The side beams of our tracked robot base are channels, open downward: 136 mm outside, 4 mm wall, 5 mm inside bend radius, 51 mm deep inside. Cross tubes 30 or 40 mm high join one flank. I need a stiffener inside the channel behind each tube, so that the flank doesn't buckle in or out.

Take the channel's centre line and the underside of its top as datum. A loaded tube end brings 1,470 N down and a tipping moment of 100 N m, and four times that in a bump; the rollers hold both flanks equally. At the middle station a wheel 22 mm wide dips through a slot in the top, 110 mm along the channel and 34 mm across, to 12 mm below the datum, on the centre line. Road rollers swing to within 7.5 mm of the stiffener's middle plane, fore and aft. Nothing may hang below the channel. Outdoors, in mud. Three stations a beam, 1,200 pieces a year; one pattern for all would be welcome.

The flank needs a straight path to the opposite wall, so I use a flat plate across the channel, laser-cut from 5 mm S355 and welded in. It is 127.65 mm wide in the 128 mm opening, which lets it drop in without hammering, and 51 mm high, flush with the channel's lower edge. With 5 mm of thickness it leaves about 5 mm to the rollers on each side.

The two upper corners are cut off by 6 mm at 45°, so that they clear the 5 mm bend radius. A notch 34 mm wide and 17 mm deep in the top edge gives the dipping wheel 6 mm at each side and 5 mm below. Only the middle station needs it, but one pattern avoids mix-ups.

The notch leaves a neck 34 mm high. In a bump 400 N m enters at the tube's flank and fades evenly to nothing at the far one. At the near end of the notch's floor, 11 mm from the centre line, 232 N m are left and make 241 MPa, and the slotted top gives no help there. That is above the 235 MPa yield of S235, so the plate is S355, which yields at 355 MPa, 1.47 times what the neck sees. At 5 mm it cuts and welds like S235.

CAD program (CadQuery, mm):

```python
"""Beam web. Its lower edge lies on y = 0, and the underside of the channel's top on y = 51; x = 0 is the channel's centre line."""

import cadquery as cq

WELD_PLAY = 0.35  # across a piece that is set into another for welding
BEAM_W, BEAM_H, BEAM_T, BEAM_R = 136, 55, 4, 5
PLATE = 5  # thickness, in S355: a bump puts 241 MPa on the neck under the notch
CARRIER_SLOT = (110, 34)


half, top, cope = (BEAM_W - 2 * BEAM_T - WELD_PLAY) / 2, BEAM_H - BEAM_T, BEAM_R + 1
web = (
    cq.Workplane("XY")
    .polyline([(-half, 0), (half, 0), (half, top - cope), (half - cope, top), (cope - half, top), (-half, top - cope)])
    .close()
    .extrude(PLATE)
)
notch = (
    cq.Workplane("XY")
    .center(0, top)
    .rect(CARRIER_SLOT[1], CARRIER_SLOT[1])
    .extrude(PLATE)
    .edges("|Z")
    .fillet(6)
)

result = web.cut(notch)  # clears the wheel that dips through the top
```
